Open tube ends on a boat ladder are sharp, and we want one part to close four of them. The tubes are 22 mm outside and 19 mm inside. Two ends point down at the ladder's feet, where water must run out and bare toes may touch. The other two are on struts that press a rubber cup against the hull with 750 N each, and there the part must keep the tube's edge from cutting the rubber; it may take up 2 mm beyond the tube's end. It should push in by hand and hold without glue, in sea water. With four per ladder, that comes to 80,000 a year.

Soft LDPE pushes in easily and doesn't mind sea water. It is injection moulded.

A 22 mm flange, 2 mm thick with a 1.2 mm rounded edge, covers the tube's end. The 17 mm shank goes 12 mm in and carries three shallow fins, 19.6 mm across, so they are squeezed by 0.6 mm in the 19 mm bore. The shank is hollow, with a 1.4 mm wall, and a 2 mm slit lets its halves spring inward. That keeps the push light and takes up differences between tubes. A 3 mm hole through the flange drains the feet.

In the struts the tube's end bears on the flange with 750 N / 97 mm², about 8 MPa. That is close to what LDPE takes, so this use needs a test.

The part in CadQuery (millimetres):

```python
"""Plug."""

import math

import cadquery as cq

TUBE = 22
R = TUBE / 2
PLUG_RIM = 2
PLUG_D, PLUG_L, PLUG_WALL, PLUG_DRAIN, PLUG_SLIT = 17, 12, 1.4, 3, 2
FIN_H, FIN_PITCH = 1.3, 3.2  # the slit shank springs three fins against the tube's bore
DRAFT = 0.6

plug = cq.Workplane("XY").circle(R).extrude(-PLUG_RIM).edges("<Z").fillet(1.2)
plug = plug.union(cq.Workplane("XY").circle(PLUG_D / 2).extrude(PLUG_L))

for n in (1, 2, 3):
    fin = (
        cq.Workplane("XZ", origin=(0, 0, n * FIN_PITCH))
        .polyline(
            [
                (PLUG_D / 2, -0.4),
                (PLUG_D / 2 + FIN_H, -0.3),
                (PLUG_D / 2 + FIN_H, 0.2),
                (PLUG_D / 2, 0.8),
            ]
        )
        .close()
        .revolve(360, (0, 0), (0, 1))
    )
    plug = plug.union(fin)

# bore and slit in one outline, narrowing by the draft towards the rim
hollow = cq.Workplane("XY")
for z, inset in ((0, PLUG_L * math.tan(math.radians(DRAFT))), (PLUG_L, 0)):
    r = PLUG_D / 2 - PLUG_WALL - inset
    x, y = R - inset, PLUG_SLIT / 2 - inset
    c = math.sqrt(r**2 - y**2)
    hollow = (
        hollow.workplane(offset=z)
        .moveTo(-x, -y)
        .lineTo(-c, -y)
        .threePointArc((0, -r), (c, -y))
        .lineTo(x, -y)
        .lineTo(x, y)
        .lineTo(c, y)
        .threePointArc((0, r), (-c, y))
        .lineTo(-x, y)
        .close()
    )
plug = plug.cut(hollow.loft(ruled=True))

drain = cq.Workplane("XY", origin=(0, 0, -PLUG_RIM)).circle(PLUG_DRAIN / 2).extrude(PLUG_RIM + PLUG_L)
result = plug.cut(drain)
```
